The fuse holder of an outdoor cutout stands in this part, swings down out of it after a fault, and is then lifted out upward with a stick.

- Datum: the swing axis, in the middle of the width.
- The holder turns on two stubs 11 mm across, 72 mm over their ends. They must stay seated while it is pushed shut.
- Beside the stubs the holder has two cams of 19 mm radius, 3 mm thick and 61.5 mm over the outside. Gas recoil drives the holder up, and the cams must be held down until it hangs.
- The part hangs under a flat arm, 23 mm wide with sloping edges. The arm's underside is 37 mm above the axis and its front end 53 mm behind it. One M10 bolt, 64 mm behind the axis, holds the part, which must not turn on it.
- Under the part the same bolt clamps a stack 8.8 mm thick: a copper strap, two spring forks and a steel bracket. The forks are 53 mm wide in front of the arm. Their fingers part 44 mm behind the axis, turn down 12 mm behind it and must pass between the hold-downs.
- Load on the stubs: 304 N down.
- Rain, frost, -40 to +40 °C.
- 30,000 a year.

Pockets, cheeks and hold-downs belong in one piece, so I cast it in brass, which doesn't rust in the pivots. A gravity die suits 30,000 a year. Its inner faces have 1 degree of draft, and pockets and bolt hole are used as cast.

Two cheeks, 72 mm over the outside, stand about 63 mm apart at the axis and guide the cams with 0.8 mm on each side. The stubs drop into open pockets 11.7 mm wide, and a lip in front keeps them there during closing.

Inside each cheek a shoulder reaches down over the cam. Its curve has a radius of 19.4 mm, so recoil is caught within 1 mm of lift.

The bolt clamps a 4 mm web. Lands 3 mm high stand on it astride the arm; they follow its sloping edges with about 0.4 mm of play, stop the hinge turning and stiffen the web. A bridge in front of the arm ties the cheeks together. At 304 N I estimate 65 MPa in the web, which needs a proof load. The recoil isn't in that: each MPa of gas in the tube's 13 mm bore drives the holder up with about 133 N, and I don't know the peak. Interrupting tests at the rated 10 kA must show that shoulders and web hold.

The model, in build123d:

```python
"""Hinge."""

from build123d import *

MID_Z = 238
PAD_T = 10
PAD_W = 23
INSERT_Z = 172
LOWER_REACH = 72
BOLT_HOLE = 11
DRAFT = 2
PIVOT_X, PIVOT_Z = 136, 24
POCKET_D = 11.3
HINGE_W = 72
CHEEK_GAP = 62
HINGE_NARROWING = 12
WEB_T = 4
HINGE_REAR, HINGE_WAIST, HINGE_FRONT, HORN_TOP, BRIDGE_X, BRIDGE_W = -76, -54, 14, 33.5, -44, 14
CAM_R = 19
SHOULDER_GAP, SHOULDER_REAR, SHOULDER_FOOT, SHOULDER_PLAY = 54, -23, 8, 0.4  # the cams run under the hinge's recoil shoulders until the holder hangs
FORK_CROTCH = -44
HINGE_TOP = MID_Z - INSERT_Z - PAD_T / 2 - PIVOT_Z
BOLT_X = LOWER_REACH - PIVOT_X
ACROSS = (90, 0, 0)


def hinge_plan(half_width):
    side = [(HINGE_REAR - 2, HINGE_NARROWING - half_width), (HINGE_WAIST, -half_width), (HINGE_FRONT + 2, -half_width)]
    return side + [(x, -y) for x, y in side[::-1]]


def stub_pocket():
    """The open slot in the near cheek; its lip keeps the stub in during closing."""
    with BuildPart() as pocket:
        with BuildSketch(Plane.XZ.offset(SHOULDER_GAP / 2 - 1)) as slot:
            with BuildLine():
                seat = CenterArc((0, 0), POCKET_D / 2, 225, 150)
                Polyline(seat @ 1, (4, 8), (9, 18), (10, HINGE_TOP + 1), (-15, HINGE_TOP + 1), (-9.5, 1.3), seat @ 0)
            make_face()
            fillet([v for v in slot.vertices() if POCKET_D / 2 + 1 < Vector(v).length < HINGE_TOP], 5)
        extrude(amount=(HINGE_W - SHOULDER_GAP) / 2 + 3, taper=-DRAFT)
    return pocket.part


def recoil_shoulder():
    """Stands inside the near cheek, over the holder's cam"""
    with BuildPart() as shoulder:
        with BuildSketch(Plane.XY.offset(HINGE_TOP)), Locations((SHOULDER_REAR, -SHOULDER_GAP / 2)):
            RectangleRounded(16, 7, 1.5, align=(Align.MIN, Align.MAX))
        extrude(amount=SHOULDER_FOOT - HINGE_TOP, taper=1)
        Cylinder(CAM_R + SHOULDER_PLAY, HINGE_W, rotation=ACROSS, mode=Mode.SUBTRACT)
    return shoulder.part


with BuildPart() as inside:
    with BuildSketch(Plane.XY.offset(-PIVOT_Z)):
        Polygon(*hinge_plan(CHEEK_GAP / 2 + 1), align=None)
    extrude(amount=PIVOT_Z + HINGE_TOP, taper=1)
    with BuildSketch(Plane.XY.offset(HINGE_TOP)), Locations((FORK_CROTCH, 0)):  # the web that the bolt clamps
        Rectangle(HINGE_W, HINGE_W, align=(Align.MAX, Align.CENTER))
    extrude(amount=-WEB_T, taper=30, mode=Mode.SUBTRACT)
    fillet(inside.edges().sort_by_distance((FORK_CROTCH, 0, HINGE_TOP))[0], 2)
    fillet([e for e in inside.edges().filter_by_position(Axis.Z, HINGE_TOP - WEB_T, HINGE_TOP - WEB_T) if abs(e.center().Y) > 1], 1.5)
with BuildPart() as hinge:
    with BuildSketch(Plane.XZ) as cheek:
        Polygon((HINGE_REAR, HINGE_TOP), (HINGE_REAR + 0.5, 30), (HINGE_WAIST + 1, 23), (-3, -24), (HINGE_FRONT - 1, -17),
                (HINGE_FRONT, HORN_TOP), (0, HORN_TOP), (-10, HINGE_TOP), align=None)
        fillet(cheek.vertices().sort_by(Axis.Y)[:3], 10)
    extrude(amount=HINGE_W, both=True)
    with BuildSketch():
        Polygon(*hinge_plan(HINGE_W / 2), align=None)
    extrude(amount=2 * HINGE_TOP, both=True, mode=Mode.INTERSECT)
    add(inside.part, mode=Mode.SUBTRACT)
    with BuildSketch(Plane.XY.offset(HINGE_TOP)), Locations((BRIDGE_X, 0)):  # the bridge between the cheeks
        RectangleRounded(BRIDGE_W, HINGE_W - 2, 3)
    extrude(amount=5, taper=10)
    with BuildSketch(Plane.XY.offset(HINGE_TOP)) as land:  # lands astride the arm stiffen the web and keep the hinge from turning
        Polygon(*hinge_plan(CHEEK_GAP / 2 + 2), align=None)
        with Locations((HINGE_REAR + 1, 2 - PAD_W / 2)):
            Rectangle(BRIDGE_X - HINGE_REAR, HINGE_W, align=(Align.MIN, Align.MAX), mode=Mode.INTERSECT)
        fillet(land.vertices(), 3)
    extrude(amount=3, taper=25)
    add(recoil_shoulder())
    add(stub_pocket(), mode=Mode.SUBTRACT)
    with BuildSketch(Plane.XZ.offset(HINGE_W / 2)):  # stiffening rib
        SlotCenterPoint((-23, 7.5), (-44, 26.5), 4)
    extrude(amount=1.2, taper=25)
    split(bisect_by=Plane.XZ)
    mirror(about=Plane.XZ)
    with BuildSketch(Plane.XY.offset(HINGE_TOP - WEB_T)), Locations((BOLT_X, 0)):
        Circle(BOLT_HOLE / 2)
    extrude(amount=WEB_T, taper=-DRAFT, mode=Mode.SUBTRACT)

result = hinge.part
```
